- Manifold that passes eight separate oil lines straight upward from a valve housing. Every second line gets a throttle valve on top.
- All fittings are G1/4 with a 19 mm hexagon, above and below. Each must be tightened with a spanner while its neighbours stay in place.
- Pressure: up to 180 bar.
- It is fixed to a vertical sheet wall by two level M6 screws, 44 and 196 mm out from the mast's face.
- Room along the wall: from 90 mm behind that face to 239 mm in front of it, where the housing's cover laps onto the wall. Outward from the wall: 60 mm.
- Outdoor use, with hoses pulling as the boom moves.
- 150 a year.

Spanner room sets the length. At a 38 mm pitch, 16 mm stays free between the corners of neighbouring hexagons. Eight ports then need a bar 304 mm long, inside the 329 mm available.

I saw it from 6061-T6 flat bar, 45 × 50 mm in section. Every line is a straight 11.8 mm hole, tapped G1/4 to 15 mm from both faces, so there are no cross drillings to plug.

Both fixing holes fall midway between two ports. They leave about 10 mm of metal to the bores. With that as the wall, 180 bar causes roughly 24 N/mm², far below the alloy's yield. The screws pass through the 45 mm depth and clamp the block flat on the sheet.

CAD program (CadQuery, mm):

```python
"""Throttle block. The origin is its middle, 82 mm out from the mast's face; x runs outward along the wall, z up."""

import cadquery as cq


def row_of(pitch, count, middle=0): return [middle + pitch * (k - (count - 1) / 2) for k in range(count)]


CLEAR = {3: 3.4, 5: 5.5, 6: 6.6, 8: 9, 10: 11, 12: 13.5, 16: 17.5}  # clearance holes
THROTTLE_BLOCK = (304, 45, 50)
THROTTLE_PITCH = 38
G14 = 13.2
THROTTLE_BOLTS = (-THROTTLE_PITCH, 3 * THROTTLE_PITCH)

length, width, height = THROTTLE_BLOCK
ports = [(x, 0) for x in row_of(THROTTLE_PITCH, 8)]

result = (
    cq.Workplane("XY")
    .box(length, width, height)
    .faces(">Z").workplane()
    .pushPoints(ports)
    .cboreHole(11.8, G14, 15)
    .faces("<Z").workplane()
    .pushPoints(ports)
    .hole(G14, 15)
    .copyWorkplane(cq.Workplane("XZ", origin=(0, -width / 2, 0)))
    .pushPoints([(x, 0) for x in THROTTLE_BOLTS])
    .hole(CLEAR[6])
)
```
